Index, middle and ring finger of an exercise glove each need a holder for the fingertip, open at the top. An actuator 17 mm wide lies on the back of the finger and closes that side.

Datum: the end of the fingertip, measured backward, with depth taken from the actuator's underside. The finger is 15 mm wide. It is 14.7 mm deep 41 mm back and 12.5 mm deep 21 mm back, and it tapers to a round tip. The middle joint is 49.5 mm back on the shortest of the three fingers and must bend freely. The actuator's cloth hangs down 3.5 mm on both sides and round the tip, and is sewn on there. Below that lap a grip band 6 mm wide is sewn round the outside of the mouth, and a grip strip 6.5 mm wide runs from it along the pad to the tip. An elastic tie of 0.1 N/mm draws the actuator's other end toward the wrist; it gives 27 mm and locks just beyond.

The holder passes about 2 N to the pad while closing and opening. It must stay on without a fastener, go on over a weak or stiff finger, and let the skin breathe. 1,200 a year.

Grip without a fastener means stretch, and skin that sweats for a whole session wants an open cloth. Stretch mesh, 0.5 mm thick, gives both. The cap is cut flat and sewn up on a finger last, so one pattern serves all three fingers.

Inside it is 15 mm wide and 14.5 mm deep at the mouth, 0.2 mm less than the finger. That light squeeze stretches the mesh by 0.4 mm in 37 mm from rim to rim, or 1%, less than a seam varies, and only keeps the cap snug. The actuator's tie keeps it from coming right off: it pulls back with 0.1 N for each millimetre that the cap slips, and locks just beyond 27 mm, while the cap would have to slip 44.5 mm to come off. But on a straight finger the tie starts from nothing: 1 N draws the cap 10 mm forward, and at the lock only 17.5 mm of the finger is still inside. So the cap as drawn does not stay in place. Its mesh must be cut 3 mm narrower from rim to rim, so that it grips the finger with about 10% of stretch. To put the cap on, the glove's cuff is opened and the whole glove lies further forward, as the tie alone does not give 44.5 mm. Toward the tip the depth falls to 9 mm and the end is domed.

It is 46.5 mm long. With 1.5 mm of room beyond the fingertip, the mouth lies 5 to 7 mm ahead of the middle joint, so that joint bends freely while the last joint is held inside. The top is left open along a straight rim at the actuator's underside, and the actuator's cloth laps the upper 3.5 mm of the sides and the tip for sewing.

The model, in CadQuery:

```python
"""Long cap. Origin at the mouth, 44.5 behind the end of the fingertip; x runs toward the tip, z out of the finger's back, and the rim lies on z = 0, the actuator's underside."""

import math
import cadquery as cq

CLOTH_T = 0.5
FAR = 120  # beyond any panel
WIDTH = 17  # of the actuator, over the cloth that laps the cap
CAP_LENGTH = 47
CAP_W, CAP_DEPTHS, CAP_FULL = WIDTH - 2 * CLOTH_T, (15, 15, 13, 9.5), 2.8
CAP_NOSE = CAP_W / 2
GRIP_BAND_W = 6  # of the band round the outside of the mouth


def section(x, half, depth):
    """The outline across X at x: half to each side, depth above and below, fuller than an ellipse."""
    edges = []
    for high in (depth, -depth):
        turns = [k * math.pi / 400 for k in range(401)]
        rise = [abs(math.sin(t)) ** (2 / CAP_FULL) if 0 < k < 400 else 0 for k, t in enumerate(turns)]
        fine = [cq.Vector(x, half * math.copysign(abs(math.cos(t)) ** (2 / CAP_FULL), math.cos(t)), high * r) for t, r in zip(turns, rise)]
        run = [0]
        for a, b in zip(fine, fine[1:]):
            run.append(run[-1] + (b - a).Length)
        points = [fine[0]]
        for k in range(1, 12):
            s = run[-1] * k / 12
            i = sum(r <= s for r in run) - 1
            points.append(fine[i] + (fine[i + 1] - fine[i]) * ((s - run[i]) / (run[i + 1] - run[i])))
        points.append(fine[-1])
        ways = [cq.Vector(0, 0, way * high).normalized() * (run[-1] / 12) for way in (1, -1)]
        edges.append(cq.Edge.makeSpline(points, tangents=ways, parameters=list(range(13)), scale=False))
    return cq.Wire.assembleEdges(edges)


def rounded(row, nose):
    """Rows that close the end in a dome, nose long."""
    x, half, depth = row
    return [
        (x - nose * (1 - math.sqrt(1 - f * f)), half * f, depth * f)
        for f in (1, 0.99, 0.97, 0.93, 0.87, 0.8, 0.7, 0.6, 0.5, 0.4, 0.3, 0.2, 0.12)
    ]


def even(rows, count=20):
    """Rows at even steps, on curves that pass through the given ones and never overshoot them: a loft through uneven sections bulges."""
    steps = [math.hypot(b[0] - a[0], max(abs(v - u) for u, v in zip(a[1:], b[1:]))) for a, b in zip(rows, rows[1:])]
    rates = [[(v - u) / h for u, v in zip(a, b)] for a, b, h in zip(rows, rows[1:], steps)]
    slopes = [rates[0], *([2 * p * q / (p + q) if p * q > 0 else 0 for p, q in zip(a, b)] for a, b in zip(rates, rates[1:])), rates[-1]]
    out = []
    for i in range(count):
        s, k = i * sum(steps) / (count - 1), 0
        while k < len(steps) - 1 and s > steps[k]:
            s, k = s - steps[k], k + 1
        t, h = s / steps[k], steps[k]
        out.append([
            (1 + 2 * t) * (1 - t) ** 2 * a + t * (1 - t) ** 2 * h * p + t * t * (3 - 2 * t) * b + t * t * (t - 1) * h * q
            for a, b, p, q in zip(rows[k], rows[k + 1], slopes[k], slopes[k + 1])
        ])
    return out


def cap_last(out=0.0):
    """The inside of a cap, grown by out."""
    half, length = CAP_W / 2 - CLOTH_T + out, CAP_LENGTH - 2 * CLOTH_T + out
    depths = [depth - CLOTH_T + out for depth in CAP_DEPTHS]
    rows = [(x, half, depth) for x, depth in zip((-2, GRIP_BAND_W + 2, length / 2, length), depths)]
    rows = rows[:-1] + rounded(rows[-1], CAP_NOSE - CLOTH_T + out)
    return cq.Workplane(obj=cq.Solid.makeLoft([section(*row) for row in even(rows)]))


box = cq.Workplane("XY").box(FAR, 2 * FAR, FAR, centered=(False, True, False)).translate((0, 0, -FAR))

result = cap_last(CLOTH_T).intersect(box).cut(cap_last())
```
